The suction fan of a floor scrubber stands on a flat polyethylene surface of the dirty-water tank and draws air out of it at up to 160 mbar below ambient. A seal is needed between the two.

From the fan's axis, its flange measures 124 × 172 mm with 14 mm corners, and four M6 screws sit at ±48 and ±72 mm. The air comes up through a plastic neck, 50 mm outside, which stands 3.2 mm above the tank's surface and acts as the stop when the screws are tightened. The fan weighs 2.8 kg, hums all night and passes damp air with traces of detergent. One goes into each of 150 machines a year, and mechanics replace it whenever they lift the fan.

The neck fixes the gap at 3.2 mm, so the sheet only has to be thicker than that. At 4 mm it is squeezed by 20%, which seals on a moulded surface that is never quite flat, and the screws can't crush it further.

EPDM stands damp air and detergent. It must be closed-cell sponge, of a soft grade that gives way by 25% at 35 to 63 kPa: over the gasket's 170 cm² that takes 1.1 kN at most, under 300 N a screw. Solid rubber would take over 10 kN to squeeze by 20%, and the screws' inserts in the polyethylene could pull out before the flange met the neck. The piece is flat, so it is cut from sheet, with no mould to pay for.

Its outline is the flange's, 124 × 172 mm with 14 mm corners, so a mechanic sees at once whether it lies right. The 71 mm middle hole passes well clear of the neck and still leaves 26 mm of rubber on the narrow sides. Four 6.6 mm holes hold it in place on the screws.

The part in CadQuery (millimetres):

```python
"""Fan gasket."""

import cadquery as cq

CLEAR = {3: 3.4, 4: 4.5, 5: 5.5, 6: 6.6, 8: 9, 10: 11}  # ISO 273 clearance holes
CAGE_D = 50
FAN_GASKET = 4
FAN_SCREWS = [(x, y) for x in (-48, 48) for y in (-72, 72)]

result = (
    cq.Workplane("XY")
    .rect(124, 172)
    .extrude(FAN_GASKET)
    .edges("|Z")
    .fillet(14)
    .faces(">Z")
    .workplane(origin=(0, 0, FAN_GASKET))
    .hole(CAGE_D + 21)
    .pushPoints(FAN_SCREWS)
    .hole(CLEAR[6])
)
```
